The navigation computer of a delivery robot sits in a closed base and needs forced air. One part is to hold both the computer and its fan above the wheel controller. Datum: the tray's centre, on its underside; in mm.

- Four pillars with M4 threads, at x = ±40, y = ±90.
- Computer: 96 (x) × 120 (y) × 42 high, 0.85 kg, finned on top, with M3 threads in its underside at x = ±35, y = ±45.
- Fan: 60 × 60 × 15, holes for M4 on a 50 mm square, to blow along y over the fins from the +y end.
- Room: 80 above the datum, and 130 to the +y side.
- The fan is changed in service, with access from outside only.
- 600 a year.

Holding a flat box and an upright fan takes an L, so the tray is one folded strip of 2 mm DC01, 100 mm wide and zinc plated. One bend is cheaper than a separate fan bracket and keeps the fan in line with the computer.

The fan's centre is 38 mm up, so its 54 mm opening blows over the top of the case, where the fins are. The upright stands 41 mm from the computer's end, which lets the air spread before it meets the case. It ends 72 mm up, 8 mm inside the room allowed.

The fan sits on the outside. Its four 5.4 mm holes take clinched M4 nuts, because nobody can hold a loose nut behind the sheet. The lowest of them starts 10 mm above the underside, clear of the bend. The computer is screwed from below through 3.4 mm holes.

The model, in CadQuery:

```python
"""Computer tray."""

import cadquery as cq

SHEET_T, BEND_R = 2, 2
TRAY_SCREWS = (80, 180)
TRAY_W = 100
TRAY_HALF = 102
COMPUTER_SCREWS = (70, 90)
FAN_Z = 38
FAN_PITCH = 50
CLEAR = {3: 3.4, 4: 4.5, 5: 5.5, 6: 6.6}
CLINCH_HOLE = 5.4

WALL_OUT = TRAY_HALF + SHEET_T / 2
WALL_IN = WALL_OUT - SHEET_T
WALL_TOP = FAN_Z + 34
BEND_Y = WALL_IN - BEND_R
BEND_Z = SHEET_T + BEND_R

# Edge view of the bent sheet
tray = (
    cq.Workplane("YZ")
    .moveTo(-TRAY_HALF, 0)
    .lineTo(BEND_Y, 0)
    .tangentArcPoint((WALL_OUT, BEND_Z), relative=False)
    .lineTo(WALL_OUT, WALL_TOP)
    .lineTo(WALL_IN, WALL_TOP)
    .lineTo(WALL_IN, BEND_Z)
    .tangentArcPoint((BEND_Y, SHEET_T), relative=False)
    .lineTo(-TRAY_HALF, SHEET_T)
    .close()
    .extrude(TRAY_W / 2, both=True)
)

tray_holes = (
    cq.Workplane("XY")
    .rarray(*TRAY_SCREWS, 2, 2)
    .circle(CLEAR[4] / 2)
    .extrude(SHEET_T)
)
computer_holes = (
    cq.Workplane("XY")
    .rarray(*COMPUTER_SCREWS, 2, 2)
    .circle(CLEAR[3] / 2)
    .extrude(SHEET_T)
)

fan_plane = cq.Workplane("XZ", origin=(0, WALL_OUT, FAN_Z))
fan_opening = fan_plane.circle(27).extrude(5, both=True)
fan_holes = (
    fan_plane
    .rarray(FAN_PITCH, FAN_PITCH, 2, 2)
    .circle(CLINCH_HOLE / 2)
    .extrude(5, both=True)
)

result = tray.cut(tray_holes).cut(computer_holes).cut(fan_opening).cut(fan_holes)
```
